- Joins four supply leads to the four winding ends inside a motor's rear cap. Datum: motor axis, +Y toward the lead exit, angles from +X.
- It rests on a plastic frame with five Ø1.2 studs on Ø50.25, at 22.5°, 67.5°, 112.5°, 157.5° and 202.5°. Their ends are formed into heads 0.5 mm high.
- Winding ends: 0.5 mm wire, rising between the coils at 22.5°, 67.5°, 112.5° and 202.5°.
- Leads: Ø1.3, 22 AWG, coming in side by side from +Y under the board, where the frame leaves a gap 1.4 mm high. A pull on them must not reach the solder.
- Room: outside a Ø36.7 boss, inside an octagon 52.2 mm across flats, and 1.85 mm high to an insulating film. A grommet lip 11 mm wide comes in to Y = 25.1.
- 2 A a phase, 48 V.
- Yearly need: 20,000.

The studs and winding ends cover half a circle, so the board is an arc from 10° to 215° and not a full ring. It is FR4, etched, drilled and routed.

Height is the tight dimension. At 0.8 mm thick, with 0.5 mm stud heads on top, it leaves 0.55 mm under the film. The inner edge at Ø38 clears the boss by about 0.65 mm, and the octagonal outside, 51 mm across flats, clears the wall by 0.6 mm. The edge toward the leads is cut back to Y = 24.6, which is 0.5 mm short of the grommet's lip.

Five Ø1.3 holes drop over the studs. The winding ends have Ø0.85 holes on Ø44.6, at the angles where the wires rise. The leads have four Ø1.15 holes near the exit. Two Ø0.8 holes, 10 mm apart between the lead holes and the edge, take a cord that ties the leads to the board's underside and carries any pull.

The part in build123d (millimetres):

```python
"""Junction board."""

from math import cos, radians, sin
from build123d import *

FRAME = 57
POLES = 8
POLE_ANGLE = 360 / POLES
SLOT_FLOOR = 24.3  # from the axis, along the pole
LINER = 0.25
INSULATOR_PLAY = 0.04
POST_D = 1.6
POST_CIRCLE = 2 * (SLOT_FLOOR - LINER - INSULATOR_PLAY - POST_D / 2) / cos(radians(POLE_ANGLE / 2))
BOARD_THICKNESS = 0.8
BOARD_FLATS = 51
BOARD_TOP = 24.6  # clears the grommet's lip
BOARD_BORE = 38
BOARD_ARC = (10, 215)
BOARD_R = 1
STUD_HOLE = 1.3
STUD_ANGLES = [(k + 0.5) * POLE_ANGLE for k in range(5)]
COIL_PAD_CIRCLE = 44.6
WINDING_ENDS = {"A+": (0, -1), "A-": (6, 1), "B+": (3, -1), "B-": (1, -1)}  # pole, and the side of it where the pad lies
COIL_PAD_HOLE = 0.85
LEAD_PADS = {"A+": (5.5, 21.4), "A-": (1.7, 20.8), "B+": (-1.7, 20.8), "B-": (-5.5, 21.4)}
LEAD_PAD_HOLE = 1.15
LACING_HOLE = 0.8
LACING_SPAN, LACING_Y = 10, 23.3
GROMMET_LIP_WIDTH = 11


def polar(radius, degrees):
    return radius * cos(radians(degrees)), radius * sin(radians(degrees))


def octagon(flats, corner_r=0):
    with BuildSketch() as outline:
        RegularPolygon(flats / 2, POLES, major_radius=False, rotation=POLE_ANGLE / 2)
        if corner_r:
            fillet(outline.vertices(), corner_r)
    return outline.sketch


def stud_places():
    return [polar(POST_CIRCLE / 2, angle) for angle in STUD_ANGLES]


def pole_angle(pole):
    return 90 + pole * POLE_ANGLE


def coil_pads():
    return {name: polar(COIL_PAD_CIRCLE / 2, pole_angle(pole + side / 2)) for name, (pole, side) in WINDING_ENDS.items()}


def lacing_holes():
    return [(side * LACING_SPAN / 2, LACING_Y) for side in (-1, 1)]


def board_outline():
    with BuildSketch() as outline:
        add(octagon(BOARD_FLATS))
        Circle(BOARD_BORE / 2, mode=Mode.SUBTRACT)
        Polygon((0, 0), polar(FRAME, BOARD_ARC[0]), (0, FRAME), (-FRAME, 0), polar(FRAME, BOARD_ARC[1]), align=None, mode=Mode.INTERSECT)
        fillet([v for v in outline.vertices() if v.Y < BOARD_BORE / 6], BOARD_R)
        with Locations((0, BOARD_TOP + BOARD_R)):
            SlotOverall(GROMMET_LIP_WIDTH + 3 * BOARD_R, 2 * BOARD_R, mode=Mode.SUBTRACT)
    return outline.sketch


with BuildPart() as board:
    extrude(board_outline(), amount=BOARD_THICKNESS, dir=(0, 0, 1))
    for places, hole in ((stud_places(), STUD_HOLE), (coil_pads().values(), COIL_PAD_HOLE), (LEAD_PADS.values(), LEAD_PAD_HOLE), (lacing_holes(), LACING_HOLE)):
        with Locations(*places):
            Hole(hole / 2)

result = board.part
```
